- Threaded centre of a hand-turned filter plate in a coffee press. Turning the plate screws the filter together on the plunger rod.
- Datum: upper face of the plate, z = 0, on the rod axis.
- Plate: 0.8 mm steel with a hexagonal hole 8.2 mm across flats. The joint is permanent and takes finger torque.
- Rod: M5 x 0.8, entering from above and ending at z = -6.3. Its end should not be exposed to fingers.
- Mesh on the plate: 11 mm centre hole. Whatever stands above the plate must pass through it when the filter is taken apart.
- Next plate up: its underside is at z = 1.0 within a radius of 6 mm, and must not bear on the hub.
- Glass floor: z = -18 at the lowest position.
- Pull: about 12 N. Hot coffee; 100,000 a year.

Thin sheet cannot hold an M5 thread, so the hub supplies the length: 6.3 mm, nearly eight pitches, ending flush with the rod. It is stainless 304, cold headed, pierced and tapped, then tumbled and passivated.

The body below the plate is 12 mm across and 5.5 mm high, with a 1 mm radius on its lower edge. It stops 11.7 mm above the glass floor.

A hexagon 8 mm across flats fills the plate's thickness and takes the torque. Above it a thin neck is staked outward to a lip 10 mm wide and 0.6 mm high. The lip overlaps the hole's flats by 0.9 mm and holds the hub in.

The lip also passes the mesh hole with 0.5 mm a side, and stays 0.4 mm below the next plate. The clamping force therefore goes through the mesh and not into the hub's top. The neck's bore is 5.6 mm, clear of the thread.

The model, in CadQuery:

```python
"""Hub. Its hexagon keys it to the cross plate, and its neck is staked over to a lip."""

import math

import cadquery as cq

ROD_D = 5
CROSS_T = 0.8
HUB_R = 6
HUB_H = 5.5
HUB_EDGE = 1
HUB_AF = 8
NECK_BORE_R = 2.8
LIP_R = 5
LIP_H = 0.6

hexagon = (
    cq.Workplane("XY")
    .polygon(6, HUB_AF / math.cos(math.pi / 6))
    .extrude(-CROSS_T)
)
neck = cq.Workplane("XY").circle(LIP_R).extrude(LIP_H)

hub = (
    cq.Workplane("XY", origin=(0, 0, -CROSS_T - HUB_H))
    .circle(HUB_R)
    .extrude(HUB_H)
    .edges("<Z")
    .fillet(HUB_EDGE)
    .union(hexagon)
    .union(neck)
    .faces(">Z")
    .workplane(origin=(0, 0, 0))
    .cboreHole(ROD_D, 2 * NECK_BORE_R, LIP_H)
)

result = hub
```
